The rotor is the upper half of a hydraulic prosthetic knee: it carries the thigh's coupling and works the damper. Datum: the knee's axis, leg straight.

- 12 mm axle in two needle bearings, 16 mm outside, 14 mm long.
- Side plates (the program's cheeks) of 23.5 mm radius, each with a 14 mm boss on the bumper's axis; inner faces 22.1 mm from the middle, each with a 1 mm thrust washer.
- Damper rod: eye 10 mm wide on an 8 x 40 mm pin, 20 mm from the axis, 42 degrees back from vertical; 7.4 kN. An M4 x 6 set screw, 13 mm from the middle toward the inner side, holds the pin.
- Coupling stud: seat 46 mm up, 3 mm forward; spigot 18 x 12 mm; M8 x 20 screw from below; M5 x 20 cross screws 38 mm up, their heads in collars 10.5 mm across that seat 22 mm from the middle.
- Fixed bumper, 16 mm across, 22.5 mm forward and 21 mm down, stops the knee at 0 and 125 degrees.
- Ring magnet 30 x 22 x 5 mm round the axle, inner side.
- 130 N m on stairs; low mass.
- 300 a year.

One block of 7075 joins the stud's seat, crank and stops, so no joint between them can work loose. It is milled and anodised.

Between the side plates the hub is 42 mm wide, which leaves 1.1 mm a side for washer and play. Above them the head spreads to about 57 mm and closes over the plates in a smooth flank. The bearings are pressed in from both ends.

A 10.6 mm slot, open to the back, lets the rod's eye in and holds its pin on both sides. The pin then bears with 7,400 / (8 x 29.4) = 31 MPa.

The nose and the tail each have a cradle of 8 mm radius, set 125 degrees apart, that lands on the bumper. Their edges are rounded to 1.5 mm so they don't cut it. A 9.5 mm web under the stud's bore takes the M8 screw's head. A curved slot, 9 mm wide, saves mass in the hub.

The model, in CadQuery:

```python
"""Rotor."""

import cadquery as cq
from math import acos, atan2, copysign, cos, degrees, hypot, pi, radians, sin, sqrt, tan

SIDES = (-1, 1)
LEFT = (-1, 0, 0)
UP = (0, 0, 1)
DOWN = (0, 0, -1)
BREAK, PRESS = 0.5, 0.03  # lead-in chamfers; interference in light metal
HEAD_Y, HEAD_Z = -3, 53  # neck of the coupling stud's pyramid, from the knee axis
FLEXION = 125
DOME_FOOT = -7
SPIGOT_D = 18
SPIGOT_L = 12
DRAW_GRIP = 10
PEG_D = 5
PEG_DROP = 8
ROTOR_TOP, ROTOR_W, HUB_W, NOSE_R, SHOULDER_Z, CHEEK_GAP = HEAD_Z + DOME_FOOT, 57.6, 42, 30.5, 22, 0.6  # the shoulder passes over the cheek's neck
HEAD_ROWS = [(-31, 26, -27, 47, 3), (-18, 27.7, -30.3, 47, 2.9), (0, 28.6, -32.5, 47, 2.8), (14, ROTOR_W / 2, -33, 46, 2.5), (28, 28, -33.5, 42, 2.2), (37, 26.8, -32, 36.5, 2.05),
             (42, 24.2, -28.2, 28.5, 2), (ROTOR_TOP, 19.6, -21, 19.6, 2), (49, 14.5, -13, 11.5, 2)]
BROW = [(-26, ROTOR_TOP), (-30.5, 33.5)]  # the facet above the knee's front cover
BROW_BACK, THROAT, NAPE = -27, (8.5, 37.5), (19.5, ROTOR_TOP)
SLOT_W, SLOT_Y, SLOT_TOP = 10.6, 3, 27.5
EAR_D = 10.5
EAR_SEAT = 22
LIGHTENING, LIGHTENING_W, HUB_R = (19.3, -100, -42), 9, 18.5  # a curved slot under the cheeks: radius, first and last angle
CRANK_R = 20
CRANK_ANGLE = 42
PIN_D = 8
PIN_PLAY = 0.03
CRANK_SCREW_X = 13
CRANK = (CRANK_R * sin(radians(CRANK_ANGLE)), CRANK_R * cos(radians(CRANK_ANGLE)))
AXLE_D = 12
BEARING_D = 16
BEARING_L = 14
CHEEK_R = 23.5
CHEEK_BLEND = 3.2
STOP = (-22.5, -21)
STOP_BOSS = 14
BUMPER_D = 16
CRADLE_R = 1.5
MAGNET_D, MAGNET_BORE, MAGNET_L, MAGNET_SUNK = 30, 22, 5, 0.2  # a ring round the axle, magnetised across


def outline(plane, points):
    """A closed wire on a workplane through points (u, v); a third number is the radius of the arc that ends there, positive if it turns right."""
    wire = plane.moveTo(*points[0][:2])
    for a, b in zip(points, [*points[1:], points[0]]):
        (au, av), (bu, bv) = a[:2], b[:2]
        length = hypot(bu - au, bv - av)
        if len(b) == 3:
            sag = b[2] - copysign(sqrt(max(b[2] ** 2 - length**2 / 4, 0)), b[2])
            middle = ((au + bu) / 2 + (av - bv) / length * sag, (av + bv) / 2 + (bu - au) / length * sag)
            wire = wire.threePointArc(middle, (bu, bv))
        elif length > 1e-6:
            wire = wire.lineTo(bu, bv)
    return wire.close()


def blended(corners):
    """Points for outline() from corners (u, v); a third number rounds that corner."""
    points = []
    for k, c in enumerate(corners):
        if len(c) == 2:
            points.append(c)
            continue
        at = cq.Vector(*c[:2])
        a = (at - cq.Vector(*corners[k - 1][:2])).normalized()
        b = (cq.Vector(*corners[(k + 1) % len(corners)][:2]) - at).normalized()
        reach = c[2] * tan(acos(a.dot(b)) / 2)
        points += [(at - a * reach).toTuple()[:2], (*(at + b * reach).toTuple()[:2], copysign(c[2], -a.cross(b).z))]
    return points


def side_view(points, x=0):
    return outline(cq.Workplane("YZ", origin=(x, 0, 0)), points)


def polar(r, angle):
    """A point (y, z) at an angle from the top toward the back."""
    return r * sin(radians(angle)), r * cos(radians(angle))


def curved_slot(r, first, last, width):
    w = width / 2
    return [(*polar(r + w, first), w), (*polar(r + w, last), r + w), (*polar(r - w, last), w), (*polar(r - w, first), w - r)]


def hole(at, along, d, depth, tap=None, tap_depth=0, countersink=None, flat=False):
    """The room of a drilled hole, with a flat floor or a drill's point."""
    wall = [(tap, 0), (tap, tap_depth), (d, tap_depth)] if tap else [(d, 0)]
    if countersink:
        wall = [(countersink, 0), (wall[0][0], (countersink - wall[0][0]) / 2), *wall[1:]]
    section = [(0, 0), *wall, (d, depth), (0, depth + (0 if flat else 0.3 * d))]
    room = cq.Workplane("XZ").polyline([(p / 2, z) for p, z in section]).close().revolve(360, (0, 0, 0), (0, 1, 0))
    return room.val().moved(cq.Location(cq.Plane(cq.Vector(at), None, cq.Vector(along))))


def smooth(rows, count):
    """Rows at even steps along curves that pass through the given rows and never overshoot them."""
    steps = [hypot(b[0] - a[0], max(abs(v - u) for u, v in zip(a[1:], b[1:]))) for a, b in zip(rows, rows[1:])]
    rates = [[(v - u) / h for u, v in zip(a, b)] for a, b, h in zip(rows, rows[1:], steps)]
    slopes = [rates[0], *([2 * p * q / (p + q) if p * q > 0 else 0 for p, q in zip(a, b)] for a, b in zip(rates, rates[1:])), rates[-1]]
    out = []
    for i in range(count):
        s, k = i * sum(steps) / (count - 1), 0
        while k < len(steps) - 1 and s > steps[k]:
            s, k = s - steps[k], k + 1
        t, h = s / steps[k], steps[k]
        out.append([(1 + 2 * t) * (1 - t) ** 2 * a + t * (1 - t) ** 2 * h * p + t * t * (3 - 2 * t) * b + t * t * (t - 1) * h * q for a, b, p, q in zip(rows[k], rows[k + 1], slopes[k], slopes[k + 1])])
    return out


def shell_body(rows, count):
    """A smooth solid through rows (height, half width, front, back, fullness), widest at y = 0."""
    ways = [(sin(k * pi / 16), cos(k * pi / 16)) for k in range(32)]
    sections = []
    for z, w, front, back, n in smooth(rows, count):
        reach = [(abs(u) ** n + abs(v) ** n) ** (-1 / n) for u, v in ways]
        points = [cq.Vector(w * u * r, (back if v > 0 else -front) * v * r, z) for (u, v), r in zip(ways, reach)]
        sections.append(cq.Wire.assembleEdges([cq.Edge.makeSpline(points, periodic=True, parameters=list(range(33)))]))
    return cq.Solid.makeLoft(sections)


SPIGOT_Z = DOME_FOOT - PEG_DROP
STOP_R, STOP_ANGLE = hypot(*STOP), degrees(atan2(*STOP)) % 360


def head_body():
    return cq.Workplane(obj=shell_body(HEAD_ROWS, 16)).translate((0, HEAD_Y, 0))


def cradle_tip(angle, s):
    """The ends of the round between a cradle and the rotor's rim: on the rim, and in the cradle."""
    r, reach = NOSE_R - CRADLE_R, BUMPER_D / 2 + CRADLE_R
    turn = angle + s * degrees(acos((r * r + STOP_R**2 - reach**2) / (2 * r * STOP_R)))
    pin = cq.Vector(*polar(STOP_R, angle))
    return polar(NOSE_R, turn), (pin + (cq.Vector(*polar(r, turn)) - pin) * (BUMPER_D / 2 / reach)).toTuple()[:2]


def rotor_side_view():
    """Brow, nose, hub, tail and nape. Nose and tail each have a cradle that lands on the bumper."""
    deepest, tail = STOP_R - BUMPER_D / 2, STOP_ANGLE - FLEXION
    (nose_rim, nose_seat), (tail_rim, tail_seat) = cradle_tip(STOP_ANGLE, 1), cradle_tip(tail, -1)
    throat, flat = blended([polar(NOSE_R, CRANK_ANGLE), (*THROAT, 4.2), NAPE]), degrees(acos(HUB_R / deepest))
    return [BROW[0], BROW[1], *blended([BROW[1], (BROW_BACK, BROW[1][1] - 0.8, 3.2), (BROW_BACK, sqrt(NOSE_R**2 - BROW_BACK**2))])[1:],
            (*nose_rim, -NOSE_R), (*nose_seat, -CRADLE_R), (*polar(deepest, STOP_ANGLE), BUMPER_D / 2), polar(HUB_R, STOP_ANGLE - flat), (*polar(HUB_R, tail + flat), -HUB_R),
            polar(deepest, tail), (*tail_seat, BUMPER_D / 2), (*tail_rim, -CRADLE_R), (*throat[0], -NOSE_R), *throat[1:]]


EAR_Z = HEAD_Z + SPIGOT_Z
ROTOR_BORES = [hole((HUB_W / 2, 0, 0), LEFT, AXLE_D + 1, HUB_W + 2), hole((HUB_W / 2, *CRANK), LEFT, PIN_D + PIN_PLAY, HUB_W + 2, countersink=PIN_D + 0.8)]
BEARING_SEATS = [hole((s * HUB_W / 2, 0, 0), (-s, 0, 0), BEARING_D - PRESS, BEARING_L + BREAK, flat=True, countersink=BEARING_D + BREAK) for s in SIDES]
EAR_HOLES = []
for s in SIDES:
    EAR_HOLES += [hole((s * ROTOR_W / 2, HEAD_Y, EAR_Z), (-s, 0, 0), EAR_D + 0.1, ROTOR_W / 2 - EAR_SEAT, flat=True),
                  hole((s * EAR_SEAT, HEAD_Y, EAR_Z), (-s, 0, 0), 4.2, EAR_SEAT - 4, tap=PEG_D, tap_depth=EAR_SEAT - 6)]
CRANK_WAY = cq.Vector(0, *CRANK).normalized()
CRANK_SCREW = hole(cq.Vector(CRANK_SCREW_X, 0, 0) + CRANK_WAY * (NOSE_R + BREAK), CRANK_WAY * -1, 3.3, NOSE_R + BREAK - CRANK_R, tap=4, tap_depth=NOSE_R + BREAK - CRANK_R - 2)
DRAW_Z = ROTOR_TOP - SPIGOT_L - DRAW_GRIP
DRAW_HOLES = [hole((0, HEAD_Y, ROTOR_TOP - SPIGOT_L), DOWN, 8.5, DRAW_GRIP + 1), hole((0, HEAD_Y, -NOSE_R), UP, 14, NOSE_R + DRAW_Z, flat=True)]
MAGNET_GROOVE = (MAGNET_BORE - 0.2, MAGNET_D + 0.2)
STUD_SEAT = hole((0, HEAD_Y, ROTOR_TOP), DOWN, SPIGOT_D, SPIGOT_L + BREAK, flat=True, countersink=SPIGOT_D + 1)


def boss_blend(gap=0):
    """The ends of the round between a cheek's rim and the top of its stop boss, a gap further out."""
    r, reach = CHEEK_R + CHEEK_BLEND, STOP_BOSS / 2 + CHEEK_BLEND
    turn = STOP_ANGLE + degrees(acos((r * r + STOP_R**2 - reach**2) / (2 * r * STOP_R)))
    stop = cq.Vector(*STOP)
    return polar(CHEEK_R + gap, turn), (stop + (cq.Vector(*polar(r, turn)) - stop) * ((STOP_BOSS / 2 + gap) / reach)).toTuple()[:2]


def cheek_room(s):
    """Where a cheek turns. The rotor's flank runs round it down to the stop, and a cover disc on the cheek hides the gap."""
    r, far, (rim, boss) = CHEEK_R + CHEEK_GAP, ROTOR_TOP, boss_blend(CHEEK_GAP)
    return side_view([(-far, STOP[1]), STOP, boss, (*rim, CHEEK_GAP - CHEEK_BLEND), (sqrt(r * r - SHOULDER_Z**2), SHOULDER_Z, r), (far, SHOULDER_Z), (far, -far), (-far, -far)], s * HUB_W / 2)


def rotor_void():
    return side_view(curved_slot(*LIGHTENING, LIGHTENING_W))


def rod_room():
    w = SLOT_W / 2
    return outline(cq.Workplane("XZ", origin=(0, SLOT_Y, 0)), blended([(-w, -NOSE_R), (w, -NOSE_R), (w, SLOT_TOP, 4.2), (-w, SLOT_TOP, 4.2)]))


rotor = head_body().intersect(side_view(rotor_side_view()).extrude(ROTOR_W, both=True))
for s in SIDES:
    rotor = rotor.cut(cheek_room(s).extrude(s * ROTOR_W))
rotor = rotor.cut(rod_room().extrude(-ROTOR_W))
rotor = rotor.cut(rotor_void().extrude(HUB_W / 2, both=True))
rotor = rotor.cut(
    cq.Workplane("YZ", origin=(HUB_W / 2, 0, 0))
    .circle(MAGNET_GROOVE[1] / 2)
    .circle(MAGNET_GROOVE[0] / 2)
    .extrude(-MAGNET_L - MAGNET_SUNK)
)
for room in [*ROTOR_BORES, *BEARING_SEATS, *EAR_HOLES, CRANK_SCREW, STUD_SEAT, *DRAW_HOLES]:
    rotor = rotor.cut(room)

result = rotor
```
